The plastic lid of a cleaning robot is lifted many times a day, and its hinge forces must not go into the plastic. You design the link on the right.

Datum: the pivot axis, with the lid shut; distances run forward along the lid, up from it, and sideways from the machine's middle. The pivot is an 8 mm shoulder screw in a frame lug whose outer face is at 67 mm; the lid's cheek starts at 75 mm. An 8 mm stop pin stands in the lug, 17 mm straight ahead of the pivot. The lid must stop at 80 degrees. Two screws go up into the lid at 110 and 140 mm ahead, 92 mm sideways, through a flat liner whose underside is 6 mm up. Keep an M5 thread for a second 150 N gas spring, 170 mm ahead and 15 mm down.

Forcing the open lid puts 720 N on the pin. 2,000 a year.

One piece of steel should run from the gas spring's thread to the pivot and the stop, so the lid only hangs on it. Between lug and cheek there are 8 mm. A 5 mm plate fits with 1 mm of air at the lug.

The plate stands upright past the lug, and a 50 mm long flange is bent outward from it under the liner, with two 4.8 mm holes for the lid's screws.

Round the pivot I cut a curved track, 8.8 mm wide at 17 mm radius. The stop pin runs in it and meets its end at 80 degrees. 720 N on 8 × 5 mm presses with 18 MPa, well within S235.

Laser cutting gives the outline and track with no tool, and one bend finishes the shape. The pivot hole is then reamed to 8.1 mm for a smooth turn, the M5 thread is tapped, and the leaf is powder coated with both plugged: 0.07 mm of powder on the wall would shrink the hole to 7.96 mm, too tight for the 8 mm screw.

The part in build123d (millimetres):

```python
"""Right leaf. The origin is the middle of the lid's top; x runs to the machine's left, y backward along the lid and z up from it. The pivot axis lies at y = 246, z = -38.7."""

import math
from build123d import *

LID_TILT = 14
LID = Plane((0, -90, 1002)).rotated((LID_TILT, 0, 0))
LINER_DEPTH, LINER_T = 30, 2.5
LINER_SCREWS = [(side * u, v) for u, v in ((92, 106), (92, 136), (172, 0), (105, -138)) for side in (1, -1)]
LEAF_SCREWS = LINER_SCREWS[:4]
HINGE_Y = 158
HINGE_Z = 1024
LID_OPENS = 80
BEND_R = 1.25  # inner radius of every bend, in thicknesses
SPINE_T = 5
SPINE_HALF = 72
LEAF_X = SPINE_HALF - SPINE_T + 1
LEAF_T = 5
LID_STOP_R = 17
STAY_HEAD = (-3, 968)
X, Y, Z = Vector(1, 0, 0), Vector(0, 1, 0), Vector(0, 0, 1)


def at_x(x):
    """Sketch plane with coordinates (y, z); it extrudes toward +x."""
    return Plane((x, 0, 0), x_dir=Y, z_dir=X)


def at_y(y):
    """Sketch plane with coordinates (x, z); it extrudes forward, toward -y."""
    return Plane((0, y, 0), x_dir=X, z_dir=-Y)


def at_z(z):
    return Plane((0, 0, z))


def outline(*corners):
    """A face through corners (u, v) or (u, v, radius)."""
    points, arcs = [Vector(c[0], c[1]) for c in corners], []
    for k, (p, corner) in enumerate(zip(points, corners)):
        r = corner[2] if len(corner) > 2 else 0
        a, b = (points[k - 1] - p).normalized(), (points[(k + 1) % len(points)] - p).normalized()
        half = math.acos(a.dot(b)) / 2
        arcs.append((p + a * r / math.tan(half), p + (a + b).normalized() * (r / math.sin(half) - r), p + b * r / math.tan(half)) if r else (p,))
    edges = []
    for arc, after in zip(arcs, arcs[1:] + arcs[:1]):
        edges += [Edge.make_three_point_arc(*arc)] if len(arc) > 1 else []
        edges += [Edge.make_line(arc[-1], after[0])] if (arc[-1] - after[0]).length > 1e-6 else []
    face = Face(Wire(edges))
    return face if face.normal_at().Z > 0 else -face


def rod(start, way, d, length, d_end=None):
    plane = Plane(start, z_dir=way)
    return Solid.make_cone(d / 2, d_end / 2, length, plane) if d_end else Solid.make_cylinder(d / 2, length, plane)


def strip(points, t):
    """The section of sheet bent along these corners of its middle line."""
    line, left, right = [Vector(*p) for p in points], [], []
    for k, p in enumerate(line):
        a, b = [Z.cross(line[j + 1] - line[j]).normalized() for j in (max(k - 1, 0), min(k, len(line) - 2))]
        out, turn = (a + b) * (t / 2 / (1 + a.dot(b))), a.cross(b).Z
        for side, corners in ((1, left), (-1, right)):
            corners.append((p.X + side * out.X, p.Y + side * out.Y, BEND_R * t + t * (side * turn < 0) if abs(turn) > 1e-6 else 0))
    return outline(*left, *reversed(right))


def punch(points, d):
    """Round holes in the sketch at hand."""
    with Locations(*points):
        Circle(d / 2, mode=Mode.SUBTRACT)


def holes(plane, points, d, depth=12):
    return [rod(plane.from_local_coords((*p, -depth)), plane.z_dir, d, 2 * depth) for p in points]


def mirrored(shape):
    return shape.mirror(Plane.YZ)


def lid_point(y, z):
    """A point of the product's side view, as the lid sees it."""
    return tuple(LID.to_local_coords(Vector(0, y, z)))[1:]


def make_left_leaf():
    """Steel from the gas spring's pin to the pivot, so that neither spring nor stop loads the lid's plastic."""
    top, middle, head, (v, w) = -LINER_DEPTH - LINER_T, LEAF_X + LEAF_T / 2, lid_point(*STAY_HEAD), lid_point(HINGE_Y, HINGE_Z)
    high, low, track = top - 12, top - 32, CenterArc((v, w), LID_STOP_R, 178, LID_OPENS + 0.65)
    with BuildPart() as part:
        with BuildSketch(at_y(146)):
            add(strip([(102, top - LEAF_T / 2), (middle, top - LEAF_T / 2), (middle, low)], LEAF_T))
        extrude(amount=50)
        with BuildSketch(at_x(LEAF_X)):
            add(outline((head[0] - 9, high, 6), (192, high, 10), (210, -19, 8), (231, -19, 8), (v + 11, -35, 12), (v + 11, low + 3, 6), (v - 2, low + 3), (v - 2, w - LID_STOP_R),
                        (v - 12, w - 12), (v - LID_STOP_R, w - 1), (v - LID_STOP_R - 5, w - 2), (205, low, 10), (head[0] - 9, low, 6)))
            SlotArc(track, 8.8, mode=Mode.SUBTRACT)
            punch([head], 5)
            punch([(v, w)], 8.1)
        extrude(amount=LEAF_T)
        add(holes(at_z(top), LEAF_SCREWS[::2], 4.8), mode=Mode.SUBTRACT)
    return part.part


with BuildPart() as part:
    add(mirrored(make_left_leaf()))

result = part.part
```
